Design the lower housing of a table-top wipe warmer, 60,000 a year. Heights are from the table, x and y from the middle.

- The cover meets it at z 90 on a 235 x 165 mm plan: 84 mm straight front, corners of 100 then 50 mm radius.
- A tub hangs inside. Its flange underside is at z 86.4, from 3.1 to 12.4 mm inside the plan. Its floor is at z 6.1, with 2.9 x 9.5 mm screws from below at x ±92.
- In each end a lock slider travels 7 mm along y, centred. Its knob is 39 x 11 mm, from z 78.7. Its back lies 5.5 mm inside the plan, down to z 65.2. At that lower end a 2 mm radius spring bead has its axis 4.5 mm inside the plan.
- A U-shaped window, 82 x 62.5 mm, sides slanting 6°, corners 32 mm, hangs from the front's top edge. Its rim is 1.3 mm thick; pegs of 4.5 x 1.9 mm stand 59 mm down centrally and 10 mm down at x ±36.5.
- Feet of 12 x 2 mm stand at 140 x 118 mm.

Spills must drain. A thumb loads a slider with 50 N.

The body carries everything but needn't hold water, so it can be pierced freely. I choose white ABS, injection moulded, 2.5 mm thick, with walls leaning 1.8° for draft and the gate under the floor.

The lock notches are 46.1 mm long, which gives the 39 mm knobs their 7 mm, and open to the rim so that the core forms them. Two grooves below each notch, 7 mm apart, take the bead. Ribs at y ±17.5 back the slider 0.2 mm behind it. Four more, at y ±33, carry the tub's flange at z 86.4.

The screw bosses stop at z 5.8, 0.3 mm short of the tub's floor. Tightening springs the floors together and pulls the flange onto its ribs.

The window lies 1.3 mm deep on a 7 mm ledge with slots for its pegs; a front slide forms this seat. Four 6 mm holes drain the floor, and shallow recesses locate the feet.

CAD program (FreeCAD, mm):

```python
"""Body."""

import math
import FreeCAD as App
import Part
from FreeCAD import Vector

HALF_L, HALF_W = 117.5, 82.5
FLAT, R_SIDE, R_END = 42, 100, 50  # half of the straight front, and the two arcs of each corner
BASE = 1.5
SEAM = 90
DRAFT = 1
BODY_WALL, BODY_LEAN, R_BOTTOM, RIM_BREAK = 2.5, 1.8, 9, 0.5
WINDOW_W, WINDOW_H, WINDOW_R, WINDOW_SLANT = 82, 62.5, 32, 6
LEDGE = 7
REBATE = 1.3
PEG, PEGS = (5, 2.4), [(0, -59, 0), (-36.5, -10, 90), (36.5, -10, 90)]  # across, down from the seam, turn
FEET, FOOT_D, FOOT_H = (140, 118), 12, 2
DRAINS, DRAIN_D = (200, 22), 6
SLIDER_L = 39
SLIDER_H = 11.5
STROKE = 7
WING_L, WING_H, WING_IN, WING_T, SLIDER_PLAY = 53, 10, 3.4, 2.1, 0.2
FINGER_L = 11
DETENT_R = 2
DETENT = 0.8
GUIDE_Y, GUIDE_IN, REST_Y, REST_IN, RIB_T, RIB_DRAFT = 17.5, 10, 33, 5.7, 1, 0.55  # the body's ribs behind the sliders and under the tub's rim
TUB_WALL = 1.6
TUB_FLOOR = 6.1
TUB_RIM = 88
TUB_SCREWS, TUB_PLAY, TUB_DRAW = [(-92, 0), (92, 0)], 0.6, 0.3  # the screws spring the floors together, and so draw the rim onto its rests
PLATE_T = 2
CLEAR_D = 3.2
RECESS_D = 7
RIM_UNDER = TUB_RIM - TUB_WALL
SLIDER_BACK, TONGUE_TOP = WING_IN + WING_T, RIM_UNDER - SLIDER_PLAY


def tan(degrees):
    return math.tan(math.radians(degrees))


FRONT = App.Placement(Vector(0, -HALF_W, SEAM), App.Rotation(Vector(1, 0, 0), 90 + BODY_LEAN))  # the body's leaning front wall


def corners(length, width):
    return [(x * length / 2, y * width / 2) for x in (-1, 1) for y in (-1, 1)]


def placed(tool, points):
    """Copies of a tool at each of the points."""
    return Part.makeCompound([tool.translated(Vector(x, y, 0)) for x, y in points])


def outline(inset, z):
    """The product's plan at height z, drawn in by inset."""
    turn = math.acos((HALF_L - R_END - FLAT) / (R_SIDE - R_END))
    side = (FLAT, HALF_W - R_SIDE)
    end = (HALF_L - R_END, side[1] + (R_SIDE - R_END) * math.sin(turn))

    def on_arc(centre, radius, angle):
        r = radius - inset
        return centre[0] + r * math.cos(angle), centre[1] + r * math.sin(angle)

    corner = [
        on_arc(side, R_SIDE, math.pi / 2),
        on_arc(side, R_SIDE, (math.pi / 2 + turn) / 2),
        on_arc(side, R_SIDE, turn),
        on_arc(end, R_END, turn / 2),
        on_arc(end, R_END, 0),
    ]
    edges = []
    last = Vector(-corner[0][0], corner[0][1], z)
    for sx, sy in ((1, 1), (1, -1), (-1, -1), (-1, 1)):
        p = [Vector(sx * x, sy * y, z) for x, y in corner[:: sx * sy]]
        edges.append(Part.LineSegment(last, p[0]).toShape())
        edges.append(Part.Arc(p[0], p[1], p[2]).toShape())
        edges.append(Part.Arc(p[2], p[3], p[4]).toShape())
        last = p[4]
    return Part.Wire(edges)


def rounded(x, y, r, z):
    """A centred rectangle with round corners, at height z."""
    arcs = []
    for i, (sx, sy) in enumerate(((1, 1), (-1, 1), (-1, -1), (1, -1))):
        circle = Part.Circle(Vector(sx * (x / 2 - r), sy * (y / 2 - r), z), Vector(0, 0, 1), r)
        arcs.append(Part.Arc(circle, i * math.pi / 2, (i + 1) * math.pi / 2))
    edges = []
    for arc, following in zip(arcs, arcs[1:] + arcs[:1]):
        edges.append(arc.toShape())
        edges.append(Part.LineSegment(arc.EndPoint, following.StartPoint).toShape())
    return Part.Wire(edges)


def pad(size, z0, z1, draft=DRAFT):
    """A block of size (x, y, corner radius) at z0 that narrows toward z1."""
    x, y, r = size
    sections = [
        rounded(x + 2 * by, y + 2 * by, r + by, z)
        for z, by in ((z0, 0), (z1, -abs(z1 - z0) * tan(draft)))
    ]
    return Part.makeLoft(sections, True, True)


def post(d, z0, z1, draft=DRAFT):
    """A round post, d across at z0, that narrows up to z1."""
    high = z1 - z0
    return Part.makeCone(d / 2, d / 2 - high * tan(draft), high, Vector(0, 0, z0))


def window_shape(inset, z0, z1):
    """The U of the window, hanging from the seam, as a block from z0 to z1."""
    top, deep = WINDOW_W / 2 - inset, WINDOW_H - inset
    low = top - deep * tan(WINDOW_SLANT)
    points = [(-top, 0), (-low, -deep), (low, -deep), (top, 0), (-top, 0)]
    face = Part.Face(Part.makePolygon([Vector(x, y, z0) for x, y in points]))
    block = face.extrude(Vector(0, 0, z1 - z0))
    low_corners = [e for e in block.Edges if e.BoundBox.YMax < 0.01 - deep and e.BoundBox.ZLength > 1]
    return block.makeFillet(WINDOW_R - inset, low_corners)


def body_solid(depth):
    """All of the body that lies deeper than this under its outside."""
    low = BASE + depth
    low_inset = depth + (SEAM - low) * tan(BODY_LEAN)
    solid = Part.makeLoft([outline(depth, SEAM), outline(low_inset, low)], True, True)
    bottom = min(solid.Faces, key=lambda f: f.CenterOfMass.z)
    return solid.makeFillet(R_BOTTOM - depth, bottom.Edges)


# the sliders' notches, each with two detent grooves under it
notches = placed(
    pad((4 * BODY_WALL, SLIDER_L + STROKE + 0.1, 0.5), SEAM - SLIDER_H, SEAM + 1, -0.6),
    [(HALF_L - BODY_WALL, 0), (BODY_WALL - HALF_L, 0)],
)
groove_l = SEAM - TONGUE_TOP + WING_H + FINGER_L + 1
grooves = placed(
    Part.makeCylinder(DETENT_R + 0.1, groove_l, Vector(0, 0, -groove_l)),
    [(DETENT - DETENT_R - BODY_WALL, y * STROKE / 2) for y in (-1, 1)],
)
grooves.Placement = App.Placement(Vector(HALF_L, 0, SEAM), App.Rotation(Vector(0, 1, 0), BODY_LEAN))

# guides behind the sliders, and rests for the tub's rim
guides = placed(
    pad((2 * GUIDE_IN, RIB_T, 0.3), TONGUE_TOP - WING_H / 2, BASE, -RIB_DRAFT),
    corners(2 * HALF_L, 2 * GUIDE_Y),
)
slider_room = placed(
    pad((2 * (SLIDER_BACK + SLIDER_PLAY), WING_L, 1), TONGUE_TOP - WING_H - FINGER_L - 1, SEAM, -RIB_DRAFT),
    [(-HALF_L, 0), (HALF_L, 0)],
)
rests = placed(
    pad((2 * REST_IN, RIB_T, 0.3), RIM_UNDER, BASE, -RIB_DRAFT),
    corners(2 * HALF_L, 2 * REST_Y),
)
ribs = guides.cut(slider_room).fuse(rests).common(body_solid(BODY_WALL / 2))

part = body_solid(0)
rim = max(part.Faces, key=lambda f: f.CenterOfMass.z)
part = part.makeChamfer(RIM_BREAK, rim.Edges)
part = part.cut(body_solid(BODY_WALL))
part = part.cut(notches)
part = part.cut(grooves)
part = part.cut(grooves.rotated(Vector(0, 0, 0), Vector(0, 0, 1), 180))
part = part.fuse(ribs)

# the window, its rebate and the peg holes
rebate = window_shape(0, -REBATE, REBATE)
rebate.Placement = FRONT
peg = Part.makeBox(PEG[0], PEG[1], 2 * BODY_WALL, Vector(-PEG[0] / 2, -PEG[1] / 2, -2 * BODY_WALL))
pegs = [peg.rotated(Vector(0, 0, 0), Vector(0, 0, 1), turn).translated(Vector(x, y, 0)) for x, y, turn in PEGS]
window = Part.makeCompound([window_shape(LEDGE, -2 * BODY_WALL, 0)] + pegs)
window.Placement = FRONT
part = part.cut(rebate)
part = part.cut(window)

# the screw posts
floor = BASE + BODY_WALL
screw_x = TUB_SCREWS[1][0]
part = part.fuse(placed(post(RECESS_D + 4, floor, TUB_FLOOR - TUB_DRAW), TUB_SCREWS))
foot_box = App.BoundBox(-screw_x - 1, -1, floor - 0.01, screw_x + 1, 1, floor + 0.01)
part = part.makeFillet(1, [e for e in part.Edges if foot_box.isInside(e.CenterOfMass)])
part = part.cut(placed(post(RECESS_D, BASE, TUB_FLOOR - PLATE_T), TUB_SCREWS))
part = part.cut(placed(post(CLEAR_D + TUB_PLAY, BASE, TUB_FLOOR), TUB_SCREWS))

# drain and air the room round the tub
part = part.cut(placed(post(DRAIN_D, BASE, BASE + BODY_WALL + 1), corners(*DRAINS)))
part = part.cut(placed(post(FOOT_D + 0.6, BASE, FOOT_H), corners(*FEET)))

result = part
Part.show(result)
```
